We need a small piece that does two jobs in each arm of a drone. The arm is a metal tube with a 19 mm bore.

First, it carries the inner end of a motor drive board on the tube's axis. The board is 1.6 mm thick; its last 4 mm are 15.6 mm wide, and behind them it widens to 18 mm. Heat sinks hold the board further out. Two 2.3 mm supply leads pass above the board here, with a 1.6 mm signal lead and a 1.2 mm antenna lead below.

Second, a copy sits in the tube's open inner end and keeps the same four leads off the metal edge.

It must go in by hand and stay put through rotor vibration, at up to 60 °C. A hard landing puts about 3 N on it from the board. With eight to an aircraft, that makes 2,400 a year.

A soft ring can do both jobs, so it is pressed in silicone, which bears the warmth and damps the board.

The ring is 4 mm long, the length of the board's narrow end, so the board's shoulders stop against it. Its middle is 19.8 mm across and squeezes by 0.4 mm all round in the 19 mm bore. The ends taper to 18.2 mm, which starts it into the tube by hand and lets it leave a plain two-plate mould.

The hole is 13.4 mm, with room for the leads on both sides of the board. Two slots in its wall, 15.6 mm from end to end, take the board's edges. They are 1.3 mm wide for a 1.6 mm board, so the silicone grips it without glue.

In the tube's end the slots stay empty, and the leads touch only silicone.

The part in CadQuery (millimetres):

```python
"""Drive holder. A rubber ring whose bead grips the arm's bore: one carries the drive board's inner end, and another is the grommet at the arm's root."""

import cadquery as cq

ARM_D = 22
ARM_WALL = 1.5  # as stiff as a 1 mm carbon wall: the arm's first mode, over 90 Hz, lies above the rotors' 77 to 81 in hover
ARM_BORE = ARM_D - 2 * ARM_WALL
BOARD_T = 1.6
DRIVE_TAB_W = 15.6
HOLDER_L = 4
HOLDER_BORE = 13.4


def turned(*profile):
    """A solid about z through points (diameter, z)."""
    return (
        cq.Workplane("XZ")
        .polyline([(d / 2, z) for d, z in profile])
        .close()
        .revolve(360, (0, 0), (0, 1))
    )


d = ARM_BORE + 0.8
result = turned(
    (HOLDER_BORE, 0), (d - 1.6, 0), (d, 1.2), (d, HOLDER_L - 1.2), (d - 1.6, HOLDER_L), (HOLDER_BORE, HOLDER_L)
).cut(cq.Workplane("XY").box(BOARD_T - 0.3, DRIVE_TAB_W, 3 * HOLDER_L))
```
